- Job: closes a hose adapter, seats its gasket and carries two opposed cam arms.
- Datum: the cap's axis and the gasket's seat.
- Adapter: 53.4 mm nose, entering 36 mm past the mouth.
- Gasket: 55.6 x 41.3 x 6.35 mm, outer edges rounded 1.2 mm; must stay in without the adapter.
- Arms: 12 mm wide, pivots 31.2 mm from the axis and 20.7 mm above the seat. Shut, each handle's flat inner face leans in 7° toward the closed end, 3.8 mm outboard of its pivot. The cams reach 8.7 mm from the pivots. Open, each arm has swung out 112° from the axis and stops on the flat back of its neck; with the handle parallel to the axis, this flat runs from 7.5 mm outboard of the pivot and 6.5 mm toward the closed end to 10.5 mm and 15.3 mm.
- Pins: 30 mm long, 5.45 mm shank, one end knurled to 5.75 mm.
- Locking wire: 1.6 mm, 37.8 mm from the axis, 22.3 mm above the seat.
- Chain hook: 5 mm wire, at the closed end.
- Loads: 5 bar; 1,450 N per pin, toward the mouth and 40° outward.
- Outdoors; water, fertiliser, mild chemicals.
- 50,000 a year, at low cost.

Fertiliser, cost and volume point to injection-moulded polypropylene with 30% glass. The mould parts in the plane of the chain lug, so the lug's 6.5 mm hole and all the ear holes lie along the pull. Slides form the bore and the two arm windows.

The bore grows from 53.8 to 54.3 mm with draft, then flares to 55.5 mm. Behind it a 56 mm recess is turned, since this stiff plastic can't be stripped off such an undercut. It holds the gasket's rim by 0.9 mm a side.

Creep at the pins governs the ears. They are 8.7 mm thick there: 725 N / (5.45 x 8.7) = 15 MPa. Reliefs above and below the pins prevent voids. The 5.5 mm holes let the shank slip and the knurl bite 0.125 mm a side.

Each shut arm rests on a flat on the lower band, 21 to 25 mm from its pivot. The 3 mm clip holes give the locking wire easy entry.

The model, in build123d:

```python
"""Body, finished. Its axis is z, with the rim of the closed end at z = 0, the gasket's seat at z = 4.7 and the mouth at z = 46.
As moulded (finished = False), it has stock on the seat and no gasket recess."""

from math import cos, hypot, radians, sin, tan
from build123d import *

BAND_D, WAIST_D, HEIGHT = 65, 60.5, 46
WAIST_LOW, WAIST_HIGH = 11.2, 40
RIM_R, EDGE_R, PANEL_R, DOME = 1.2, 0.6, 0.8, 1.4
RIB_ANGLE, RIB_X = 36, 22.5  # a rib's inner flank is radial, its outer one opens along y
DRAFT, SLIDE_DRAFT, SHOULDER_DRAFT = 1, 0.5, 5
EAR_X, EAR_Y, EAR_Z, EAR_TIP, EAR_RISE = 41.2, 15, 27, 10, 13.5  # the edges slope at 45 degrees
EAR_R, EAR_BLEND = 3, 2.5
RELIEF_Y, RELIEF_LEAN, RELIEF_R = 11, 2.5, 1.2  # against voids, the ears are thinned from the inside above and below the pin
BOSS_LOW, BOSS_HIGH = 21, 31  # between these an ear keeps its full thickness round both holes
ROOT_R, ROOT_LAND = 3.5, 0.2  # a wide cove leads the lower relief into the sill and the band
SCOOP_IN, SCOOP_OUT, SCOOP_Z, SCOOP_R = 9.5, 12.7, 38.2, 1.5  # against voids, the ears' tops are scooped outside the band
MARK_AT, MARK_D, MARK_DEEP = (-32.6, 32.6), 5.5, 0.15  # ejector mark on one ear
SEAM_W, SEAM_H = 0.4, 0.1  # the mould's seam across the closed end
LUG_Z, LUG_R, LUG_HOLE, LUG_T, LUG_SLOPE, LUG_BLEND = -9.8, 5.7, 6.5, 4, 21, 1.5
PIVOT_X, PIVOT_Z, PIN_HOLE, PIN_SINK = 31.2, 25.4, 5.5, 5.9
LOCK_X, LOCK_D, LOCK_SINK = 37.8, 3, 4.2  # a safety clip in these holes stops the step on the arm's head before the cam is back at dead centre
BORE_D, LEAD_IN, MOUTH_D = 53.8, 6, 55.5  # the bore widens with its draft to 54.3, then flares
SEAT_Z, SEAT_ID, FLOOR_Z, FLOOR_D = 4.7, 40, 3, 32  # the seat is flat under the whole gasket, and the floor inside it is dished
WELL_Z, WELL_D, WELL_RIM_D = 2, 7, 11  # the sprue stands in a shallow well over the lug, where the end wall is heaviest
RECESS_D, RECESS_H, RECESS_R, SEAT_STOCK = 56, 6.5, 1.5, 0.3  # the undercut that keeps the gasket is turned, and the seat faced
WINDOW_W, WINDOW_LOW, WINDOW_HIGH, SILL_SLOPE = 12.5, 13.8, 35, 18  # the open arm stops on a buffer over the window
STEP = (7.5, 1.6)
STEP_FOOT_Z = -6.5
BACK_X = 10.5
WEB_X = 3.8
KNEE_Z = -15.3
BOSS_Z = -41.8
SHUT, OPEN = -7, 112  # each stop is a flat land on the body: for the web on the wide band, for the neck on the buffer


def bore_r(z):
    return BORE_D / 2 + (z - SEAT_Z - RECESS_H) * tan(radians(SLIDE_DRAFT))


def socket(stock=0):
    """The room inside the cup, as moulded; the stock on the seat thins out toward the heavy corner."""
    with BuildPart() as room:
        with BuildSketch(Plane.XZ):
            Polygon((0, WELL_Z), (WELL_D / 2, WELL_Z), (WELL_RIM_D / 2, FLOOR_Z), (FLOOR_D / 2, FLOOR_Z),
                    (SEAT_ID / 2, SEAT_Z), (SEAT_ID / 2 + 1, SEAT_Z + stock), (bore_r(SEAT_Z), SEAT_Z + stock / 3),
                    (bore_r(HEIGHT - LEAD_IN), HEIGHT - LEAD_IN), (MOUTH_D / 2, HEIGHT), (0, HEIGHT), align=None)
        revolve()
    return room.part


def on_body(point, swing):
    """Where a point of the arm's outline lies when the arm is swung out so far."""
    return Vector(point).rotate(Axis.Z, swing) + (PIVOT_X, PIVOT_Z)


def buffer():
    """The underside of the buffer: along the window's roof, then up the land on which the open arm stops."""
    foot, knee = (on_body(p, OPEN) for p in ((STEP[0], STEP_FOOT_Z), (BACK_X, KNEE_Z)))
    land, far = (foot + (knee - foot) * (z - foot.Y) / (knee - foot).Y for z in (WINDOW_HIGH, HEIGHT + 1))
    return land + Vector(-WINDOW_W, 0).rotate(Axis.Z, DRAFT), land, far


def slot():
    """The room between a pair of ears, from inside the bore outward, up to the buffer."""
    roof, land, far = buffer()
    with BuildPart() as room:
        with BuildSketch(Plane.YZ.offset(BORE_D / 2 - 2)):
            Rectangle(WINDOW_W, HEIGHT, align=(Align.CENTER, Align.MIN))
        extrude(amount=2 * EAR_X, taper=-SLIDE_DRAFT)
        with BuildSketch(Plane.XZ):
            Polygon(roof, land, far, (roof.X, far.Y), align=None)
        extrude(amount=WINDOW_W, both=True, mode=Mode.SUBTRACT)
    return room.part


def cam_window():
    """The window for a cam, and the land on which its arm stops when shut."""
    web = [on_body((WEB_X, z), SHUT) for z in (KNEE_Z, BOSS_Z)]
    sill = [(BAND_D / 2 + x, WINDOW_LOW - x * tan(radians(SILL_SLOPE))) for x in (-10, 2)]
    with BuildPart() as window:
        with BuildSketch(Plane.XZ):
            Polygon(*sill, (EAR_X, HEIGHT), (sill[0][0], HEIGHT), align=None)
        extrude(amount=WINDOW_W, both=True)
        add(slot(), mode=Mode.INTERSECT)
        with BuildSketch(Plane.XZ):
            Polygon(*web, (EAR_X, web[1].Y), align=None)
        extrude(amount=WINDOW_W / 2, both=True)
    return window.part


def recess():
    """The undercut for the gasket, with a round corner where the end wall meets the side wall."""
    with BuildPart() as room:
        with Locations((0, 0, SEAT_Z + RECESS_H / 2)):
            Cylinder(RECESS_D / 2, RECESS_H)
        fillet(room.edges().sort_by(Axis.Z)[0], RECESS_R)
    return room.part


def ear_reliefs():
    """Two reliefs in the inner face of each ear of a pair. They end on the window's sill and roof, so they leave no lip and spare the buffer."""
    roof, land, far = buffer()
    rise = (far.X - roof.X) * tan(radians(DRAFT))
    boss = [(far.X, BOSS_LOW + rise), (roof.X, BOSS_LOW)]
    with BuildPart() as reliefs:
        # Below the pin: down the outside of the wide band, and in over the sill
        with BuildSketch(Plane.XZ):
            Polygon((roof.X, SEAT_Z), (far.X, SEAT_Z), *boss, align=None)
        extrude(amount=EAR_Y, both=True)
        Cylinder(BAND_D / 2 + ROOT_LAND, HEIGHT, mode=Mode.SUBTRACT)
        with BuildSketch(Plane.XZ):
            Polygon((roof.X, WINDOW_LOW), (far.X, WINDOW_LOW - rise), *boss, align=None)
            # Above the pin: in under the stop's land and the roof
            Polygon((roof.X, BOSS_HIGH), (far.X, BOSS_HIGH - rise), far, land, roof, align=None)
        extrude(amount=EAR_Y, both=True)
        # Drafted sides, and a floor that leaves the wall as thick as at the waist
        with BuildSketch(Plane.YZ.offset(roof.X)):
            Trapezoid(2 * RELIEF_Y, 2 * HEIGHT, 90 - RELIEF_LEAN, align=(Align.CENTER, Align.MIN))
        extrude(amount=EAR_X, taper=-SLIDE_DRAFT, mode=Mode.INTERSECT)
        Cylinder(WAIST_D / 2, 2 * HEIGHT, mode=Mode.SUBTRACT)
        # The wide cove at the ear's root, then a smaller one round the rest
        rim = reliefs.faces().filter_by(Axis.Y, tolerance=2 * RELIEF_LEAN).edges()
        fillet([e for e in rim if e.center().X < LOCK_X and SEAT_Z + 1 < e.center().Z < WINDOW_LOW], ROOT_R)
        rim = reliefs.faces().filter_by(Axis.Y, tolerance=2 * RELIEF_LEAN).edges()
        fillet([e for e in rim if e.center().X < far.X - 1 and e.center().Z > WINDOW_LOW + ROOT_R], RELIEF_R)
    return reliefs.part


def ear_scoops():
    """A scoop in the top of each ear of a pair, with a ramp up to the buffer's back; they stop at the band."""
    half = [(WINDOW_W / 2, WAIST_HIGH), (SCOOP_IN, SCOOP_Z), (SCOOP_OUT, SCOOP_Z), (SCOOP_OUT, HEIGHT)]
    with BuildPart() as scoops:
        with BuildSketch(Plane.YZ.offset(BORE_D / 2)) as outline:
            Polygon(*half, *[(-y, z) for y, z in half[::-1]], align=None)
            fillet(outline.vertices().group_by(Axis.Y)[0], SCOOP_R)
        extrude(amount=EAR_X - BORE_D / 2, taper=-DRAFT)
        Cylinder(BAND_D / 2, 3 * HEIGHT, mode=Mode.SUBTRACT)
    return scoops.part


def ear_pairs():
    scoops = ear_scoops()
    with BuildPart() as ears:
        with BuildSketch(Plane.XZ) as outline:
            half = [(BORE_D / 2 - 3, EAR_TIP / 2 + EAR_RISE), (EAR_X - EAR_RISE, EAR_TIP / 2 + EAR_RISE), (EAR_X, EAR_TIP / 2)]
            Polygon(*[(x, EAR_Z - z) for x, z in half], *[(x, EAR_Z + z) for x, z in half[::-1]], align=None)
            fillet(outline.vertices().group_by(Axis.X)[-1], EAR_R)
        extrude(amount=EAR_Y, both=True, taper=DRAFT)
        fillet([e for e in ears.edges() if abs(e.center().Y) > EAR_Y - 0.01 and e.center().X > BAND_D / 2], EDGE_R)
        add([slot(), scoops], mode=Mode.SUBTRACT)
        mirror(about=Plane.YZ)
    return ears.part


def chain_lug():
    x, z = LUG_R * cos(radians(LUG_SLOPE)), LUG_Z - LUG_R * sin(radians(LUG_SLOPE))
    root = x + (1 - z) * tan(radians(LUG_SLOPE))
    with BuildPart() as lug:
        with BuildSketch(Plane.XZ):
            with BuildLine():
                Polyline((x, z), (root, 1), (-root, 1), (-x, z))
                ThreePointArc((-x, z), (0, LUG_Z - LUG_R), (x, z))
            make_face()
        extrude(amount=LUG_T / 2, both=True, taper=DRAFT)
        fillet([e for e in lug.edges() if abs(e.center().Y) > LUG_T / 2 - 0.01 and e.center().Z < 0], EDGE_R)
    return lug.part


def panels():
    """The six sunk panels of the waist, between bands, ribs and ears."""
    band, waist = BAND_D / 2, WAIST_D / 2
    with BuildPart() as sunk:
        with BuildSketch() as rib:
            foot, lean = Vector(0, waist - 1).rotate(Axis.Z, -RIB_ANGLE), band / 4 * tan(radians(DRAFT))
            Polygon(foot, (RIB_X + lean, band / 2), (RIB_X - lean, band), foot * 1.3, align=None)
            mirror(about=Plane.YZ)
            mirror(about=Plane.XZ)
            Circle(waist)
            Rectangle(2 * EAR_X, 2 * EAR_Y)
            fillet([v for v in rib.vertices() if abs(v.Y) < EAR_Y + 0.01 and abs(v.X) < waist], EAR_BLEND)
        core = extrude(amount=HEIGHT, mode=Mode.PRIVATE)
        with BuildSketch(Plane.XZ):
            step = (band - waist + 1) * tan(radians(SHOULDER_DRAFT))
            Polygon((waist - 1, WAIST_LOW + step), (2 * band - waist + 1, WAIST_LOW - step),
                    (2 * band - waist + 1, WAIST_HIGH + step), (waist - 1, WAIST_HIGH - step), align=None)
        revolve()
        add(core, mode=Mode.SUBTRACT)
    return sunk.part


def panel_edges(body):
    return body.edges().filter_by_position(Axis.X, 2 - RIB_X, RIB_X - 2).filter_by_position(Axis.Z, WAIST_LOW - 1, WAIST_HIGH + 1)


finished = True

band = BAND_D / 2
ears, lug, sunk, window, reliefs, undercut = ear_pairs(), chain_lug(), panels(), cam_window(), ear_reliefs(), recess()
room = socket(0 if finished else SEAT_STOCK)
with BuildPart() as body:
    # Cup, with a slightly domed end wall
    with BuildSketch(Plane.XZ) as cup:
        with BuildLine():
            TangentArc((0, -DOME), (band, 0), tangent=(1, 0))
            Polyline((band, 0), (band, HEIGHT), (0, HEIGHT), (0, -DOME))
        make_face()
        fillet(cup.vertices().group_by(Axis.X)[-1], RIM_R)
    revolve()
    # Chain lug
    add(lug)
    fillet([e for e in body.edges().filter_by_position(Axis.Z, -DOME, 0) if e.center().length < 2 * LUG_R], LUG_BLEND)
    with Locations(Plane.XZ * Pos(0, LUG_Z)):
        Hole(LUG_HOLE / 2, LUG_T)
    # Seam, in the plane of the lug
    with BuildSketch(Plane.XZ):
        with BuildLine():
            seam = ThreePointArc((RIM_R - band, -SEAM_H), (0, -DOME - SEAM_H), (band - RIM_R, -SEAM_H))
            Polyline(seam @ 0, (0, 1), seam @ 1)
        make_face()
    extrude(amount=SEAM_W / 2, both=True)
    # Ears and waist; the two wide panels have round corners and a soft rim
    add(ears)
    add(sunk, mode=Mode.SUBTRACT)
    fillet([e for e in panel_edges(body) if e.length < BAND_D - WAIST_D], PANEL_R)
    fillet([e for e in panel_edges(body) if hypot((e @ 0.5).X, (e @ 0.5).Y) > band - 0.01], EDGE_R)
    # Socket, cam windows, and the recess that is turned for the gasket
    add(room, mode=Mode.SUBTRACT)
    with PolarLocations(0, 2):
        add([window, reliefs], mode=Mode.SUBTRACT)
    if finished:
        add(undercut, mode=Mode.SUBTRACT)
    # Holes in the ears, for the pins and the safety clips
    for face in (Plane.XZ.offset(EAR_Y), Plane.XZ.rotated((0, 0, 180)).offset(EAR_Y)):
        with Locations(face):
            with Locations((PIVOT_X, PIVOT_Z), (-PIVOT_X, PIVOT_Z)):
                CounterSinkHole(PIN_HOLE / 2, PIN_SINK / 2, EAR_Y, 60)
            with Locations((LOCK_X, EAR_Z), (-LOCK_X, EAR_Z)):
                CounterSinkHole(LOCK_D / 2, LOCK_SINK / 2, EAR_Y, 60)
    with BuildSketch(Plane.XZ.offset(EAR_Y)):
        with Locations(MARK_AT):
            Circle(MARK_D / 2)
    extrude(amount=-MARK_DEEP, mode=Mode.SUBTRACT)

result = body.part
```
